- Lies under the screw heads where a robot's aluminium link arm is bolted to its elbow reducer.
- Seat: a flat recess 240 mm across in a cast floor 33 mm thick, which yields at 185 MPa.
- 21 M12 × 60 screws of class 12.9 on a 204 mm circle, in three groups of seven. They are 13.33° apart; the groups begin at 33.3°, 153.3° and 273.3° from the datum line.
- Each screw pulls with about 70 kN and needs at least 18 mm of thread beyond the floor, which leaves 9 mm for this part.
- The joint must carry 18 kN m by friction when the elbow hits its stop, so preload must not be lost.
- Painted surroundings, indoors; 1,000 a year.

An M12 head bears on only 111 mm² round its hole. At 70 kN that is 630 MPa, over three times what the casting stands, so the load must be spread. Loose washers are 24 mm across, but the screws are only 23.7 mm apart. One ring serves all 21.

It is laser-cut from 6.35 mm 42CrMo4 plate, quenched and tempered to yield at about 900 MPa, since mild steel, or this steel left soft, would itself yield under the heads. Spreading at 45°, each load leaves the ring over a 31 mm circle, cut to 24 mm wide by its neighbours. Less the hole that is about 500 mm², and the floor sees about 140 MPa.

That spread sets the width: 172 mm inside and 236 mm outside give 32 mm, centred on the screw circle, with 2 mm of play all round in the recess. The holes are 13.5 mm. The thickness leaves over 20 mm of thread. At this preload the joint holds 21 × 70 × 0.15 × 0.102 = 22 kN m.

The model, in CadQuery:

```python
"""Pressure ring."""

import math
import cadquery as cq


def polar(r, angle):
    return r * math.cos(math.radians(angle)), r * math.sin(math.radians(angle))


def circle(d, count):
    return [polar(d / 2, (k + 0.5) * 360 / count) for k in range(count)]


CLEAR = {3: 3.4, 4: 4.5, 5: 5.5, 6: 6.6, 8: 9, 10: 11, 12: 13.5, 16: 17.5, 20: 22}  # ISO 273
PLATE = 6.35
PRESSURE_RING = (172, 236)  # a steel ring spreads the load of the A3 output screws
A3_LINK = [p for k, p in enumerate(circle(204, 27)) if k % 9 > 1]

inner, outer = PRESSURE_RING

result = (
    cq.Workplane("XY")
    .circle(outer / 2)
    .circle(inner / 2)
    .extrude(PLATE)
    .faces(">Z")
    .workplane(origin=(0, 0, 0))
    .pushPoints(A3_LINK)
    .hole(CLEAR[12])
)
```
